- Takes the drive for a robot's tool axis from a toothed belt to a shaft in the wrist, at 1:1. The motor's pulley has 24 teeth.
- Belt: 5M profile, 5 mm pitch, 9 mm wide, 1.7 mm thick above the pulley's tooth tips.
- Shaft: Ø12, with a 4 × 4 × 12 mm parallel key that stands 1.5 mm proud.
- Datum: the end face of a Ø15 ring on the shaft, against which the pulley is clamped. From there the key spans 2 to 14 mm, the belt's middle lies at 12.5 mm and the shaft ends at 16 mm.
- A Ø43 end cap presses on the pulley at 18 mm, and guides the belt on that side. Its Ø11.8 spigot enters the bore by 1.5 mm.
- A fixed journal ends 1 mm behind the datum. Around the shaft Ø70 is free.
- Up to 1.6 Nm, reversing, at 4,200 rpm; dry, under a cover.
- Yearly need: 400.

The torque is small: 1.6 Nm on a 6 mm radius puts 270 N on the key. Over its straight 8 mm and 1.5 mm of height that is 22 MPa, which aluminium 6061 bears easily. It also keeps the inertia low on a shaft that reverses often. The pulley is turned from bar, its tooth grooves are milled and its keyway is broached right through.

A 1:1 drive needs 24 teeth. The toothed face is 11 mm wide, 1 mm more than the belt on each side, and runs from 7 to 18 mm. The end cap guides the belt outside, so the pulley needs only one flange of its own, on the inner side. That flange is 1.5 mm thick and Ø43, and stands 1.3 mm above the belt's back.

A Ø24 hub fills the 7 mm down to the ring, and leaves 4.2 mm of wall over the keyway. A 0.5 mm chamfer leads the bore onto the shaft.

CAD program (CadQuery, mm):

```python
"""J6 pulley. z = 0 is the inner end of the toothed face, 7 mm out from the ring's end face; z points toward the end cap."""

import math
import cadquery as cq

EDGE_BREAK = 0.5
KEYWAY_OVER = 0.3
BELT_PITCH = 5
BELT_LINE = 0.57
BELT_GROOVE_R = 1.6
BELT_GROOVE_DEEP = 2.2
BELT_TIP_R = 0.4
SMALL_TEETH = 24
PULLEY_FACE = 11
PULLEY_RIM = 1.5
PULLEY_RIM_OVER = 3
PULLEY_HUB = 24
PULLEY_OUT = 21  # from a motor's face to its pulley's teeth
FORK_WEB = 51
BELT_Y = FORK_WEB + PULLEY_OUT
BEVEL_SHAFT = 12
KEY = (4, 4, 12)
KEY_HIGH = 1.5
TRUNNION = {"bearings_end": 53}  # where the Ø15 ring begins, from the wrist's middle
SEAL_TRACK = (12, 15, 12)


def keyway(bore, wide, high, start, end):
    """A hub's keyway toward +x, to DIN 6885."""
    floor = bore / 2 + high + KEYWAY_OVER
    return (
        cq.Workplane("XY", origin=(0, 0, start))
        .box(floor, wide, end - start, centered=(False, True, False))
    )


def pulley_radius(teeth):
    return teeth * BELT_PITCH / math.tau - BELT_LINE


def pulley_teeth(teeth):
    """A 5M toothed rim from z = 0 up, with a guide flange under it."""
    tip = pulley_radius(teeth)
    grooves = (
        cq.Workplane("XY")
        .polarArray(tip - BELT_GROOVE_DEEP + BELT_GROOVE_R + 1, 0, 360, teeth)
        .slot2D(2 + 2 * BELT_GROOVE_R, 2 * BELT_GROOVE_R)
        .extrude(PULLEY_FACE)
    )
    rim = (
        cq.Workplane("XY")
        .circle(tip)
        .extrude(PULLEY_FACE)
        .cut(grooves)
        .edges("|Z")
        .filter(lambda edge: math.hypot(edge.Center().x, edge.Center().y) > tip - 0.01)
        .fillet(BELT_TIP_R)
    )
    flange = cq.Workplane("XY").circle(round(2 * (tip + PULLEY_RIM_OVER)) / 2).extrude(-PULLEY_RIM)
    return rim.union(flange)


bore = BEVEL_SHAFT
key = KEY[0]
key_high = KEY_HIGH
hub = PULLEY_HUB
hub_long = BELT_Y - TRUNNION["bearings_end"] - SEAL_TRACK[2]

pulley = (
    pulley_teeth(SMALL_TEETH)
    .union(cq.Workplane("XY").circle(hub / 2).extrude(-hub_long))
    .cut(cq.Workplane("XY", origin=(0, 0, -hub_long)).circle(bore / 2).extrude(hub_long + PULLEY_FACE))
    .faces("<Z")
    .edges(cq.selectors.RadiusNthSelector(0))
    .chamfer(EDGE_BREAK)
    .cut(keyway(bore, key, key_high, -hub_long, PULLEY_FACE))
)

result = pulley
```
